The spinner of a drill-pipe robot weighs 380 kg and floats on a fixed vertical post of 60 mm. Its centre of gravity is at most 250 mm in front of the post. Design the sleeve that guides it, carried by the spinner's top plate, which is 30 mm thick. That plate's underside is the datum. It rests on a coil spring round the post, 92 mm in inside diameter, and the sleeve reaches down inside it. Fixed stops on the post lie 304 mm below and 176 mm above the datum at rest; the spinner must sink 90 mm and rise 45. Two bought bushes run on the post: 72 mm outside, 47 long, with a 2 mm flange at the outer end. Spinning torque pushes sideways with up to 37 kN, 100 mm below the datum. Yearly need: 30.

Length is what keeps an overhung load from jamming, so I use all that the travel leaves. Below the datum that is 304 - 90 - 2 = 212 mm, above it 176 - 45 - 2 = 129. The sleeve is 339 mm long, 211 down and 128 up.

With a bush in each end their centres are 292 mm apart. The 380 kg at 250 mm makes 0.93 kN m, so each bush takes 3.2 kN. The side load puts 25.9 kN on the lower one, square to that, which comes to 9.3 MPa.

The tube is 90 mm outside, the most that passes inside the spring with 1 mm to spare, and 70 inside, clear of the post by 5. It is sawn from thick S355 tube and welded into the top plate, with a fillet above. The weld below fills a bevel in the plate's hole and is ground flush, because the spring's end coil bears there and a fillet would foul it. Only then are the bush seats bored, 72 mm by 49 deep, because welding would pull finished seats out of line. A hole for a grease nipple lies above the plate, just below the upper bush.

CAD program (CadQuery, mm):

```python
"""Guide sleeve, standing on its lower end, z = 0; the datum, the top plate's underside, is at z = 211."""

import cadquery as cq

NIPPLE = 10  # M10 x 1 for a DIN 71412 grease nipple
BUSH_D = 72
BUSH_L = 47
GUIDE_H = 339
GUIDE_D = 90


def make_seated_tube(od, wall, length, seat, depth, nipple_z=0):
    """A tube with a bush seat bored in each end, and a grease nipple between them if its height is given."""
    r, bore, s = od / 2, od / 2 - wall, seat / 2
    end = [(bore, depth), (s, depth), (s, 0.5), (s + 0.5, 0), (r, 0)]
    tube = (
        cq.Workplane("XZ")
        .polyline(end + [(x, length - z) for x, z in end[::-1]])
        .close()
        .revolve(360, (0, 0, 0), (0, 1, 0))
    )
    if nipple_z:
        tube = tube.cut(cq.Workplane("YZ", origin=(0, 0, nipple_z)).circle(NIPPLE / 2).extrude(od))
    return tube


GUIDE_TUBE = (GUIDE_D, 10, GUIDE_H, BUSH_D, BUSH_L + 2, GUIDE_H - BUSH_L - 20)

result = make_seated_tube(*GUIDE_TUBE)
```
